- Gives the heat of the first of two 115 W processors in a server to the air.
- Stands on a flat copper plate, 104 mm along the air's way and 73.5 across, and takes its heat from there.
- Room on the plate: 81 mm along the air, between screw heads; 74 mm across, between steel rails; 14.5 mm high, up to a drive tray.
- Air enters at up to 35 °C. The whole server gets 19 l/s, and fan pressure is scarce.
- The second processor's sink stands right behind in the same stream, with 1.05 mm gaps between its fins. It depends on the air that comes through here.
- 50,000 a year.

Two things pull against each other: area for this processor, and air for the next. I settle for 41 fins on a 1.82 pitch. The gaps are 1.57, half as wide again as those of the sink behind, so the first sink does not starve the second. They still give 40 x 2 x 13.3 x 76 ≈ 81,000 mm² of surface.

The fins are copper, which carries heat well up a thin sheet and solders directly to the copper plate. At 0.25 thick they take little of the air's way. They are 13.8 high, 0.7 under the tray, and the stack is 73 wide.

Each fin is stamped with folded flanges that set the pitch when the fins are zipped together. The foot flange runs the full 76 mm, as heat enters there. The top one covers only 22 mm at each end, enough to lock the row. The processor's temperature is to be tested.

The part in FreeCAD (millimetres):

```python
"""Front fins."""

import FreeCAD as App
import Part
from FreeCAD import Vector

FINS = (76, 13.8, 22)
FIN, FIN_ROWS = 0.25, [(1.82, 41), (1.3, 57)]  # pitch and count; the front sink is more open, so that enough air reaches the rear one
FIN_STACK = (FIN_ROWS[0][1] - 1) * FIN_ROWS[0][0] + FIN


def make_sink_fins(pitch, count):
    length, height, lock = FINS
    fins = Part.makeBox(length, height, FIN_STACK)
    outline = [(0, FIN), (length, FIN), (length, height - FIN), (length - lock, height - FIN), (length - lock, height), (lock, height), (lock, height - FIN), (0, height - FIN)]
    wire = Part.makePolygon([Vector(x, y, 0) for x, y in outline + outline[:1]])
    gap = Part.Face(wire).extrude(Vector(0, 0, pitch - FIN))
    gaps = [gap.translated(Vector(0, 0, n * pitch + FIN)) for n in range(count - 1)]
    return fins.cut(gaps)


result = make_sink_fins(*FIN_ROWS[0])
Part.show(result)
```
